- Carries the light of a row of status LEDs to the front of a car charger, where it shows as a bar.
- Datum: back face of the front panel, z toward the viewer.
- The panel is 3 mm thick and has a slot 80.4 x 4.4 mm. A smoked film covers it at z 3 and must lie flat.
- The LEDs sit on a board whose face is at z -10.5, centred along the slot; leave at least 3 mm for them.
- Behind the panel the wall is flat for 50 mm to either side of the slot's middle and 15 mm above and below.
- No load except handling. It must not drop back onto the board.
- -25 to +40 °C outside, behind a seal.
- Make 50,000 a year.

Light has to cross 13.5 mm from board to film without spilling behind the panel. A solid bar of clear PC does this, and injection moulding gives it clear faces straight from the tool.

- The front part is 80 x 4 mm and 3 mm long. It fills the slot with 0.2 mm play all round and ends flush, so the film lies flat over it.
- A flange of 88 x 12 mm, 1.5 mm thick, stops against the panel's back. It sets the depth and gives 3.8 mm of overlap on every side for glue.
- Behind the flange the bar runs on to z -7. That leaves 3.5 mm to the board for the LEDs, close enough to catch most of their light.
- This rear part has 0.6° of draft, and the tool parts at the flange, so no parting line crosses the visible end.

The model, in CadQuery:

```python
"""Light guide."""

import cadquery as cq

WALL = 3
DRAFT = 0.6
LIGHT_W = 80
LIGHT_H = 4


def oblong(w, h, r):
    return cq.Sketch().rect(w, h).vertices().fillet(r)


flange = cq.Workplane("XY").placeSketch(oblong(LIGHT_W + 8, LIGHT_H + 8, 2)).extrude(-1.5)
light = cq.Workplane("XY").placeSketch(oblong(LIGHT_W, LIGHT_H, 1)).extrude(WALL)

# laid at z = -1.5 and narrowing toward z = -7
guide = (
    cq.Workplane("XY", origin=(0, 0, -1.5))
    .workplane(invert=True)
    .placeSketch(oblong(LIGHT_W, LIGHT_H, 1))
    .extrude(7 - 1.5, taper=DRAFT)
)

result = flange.union(light).union(guide)
```
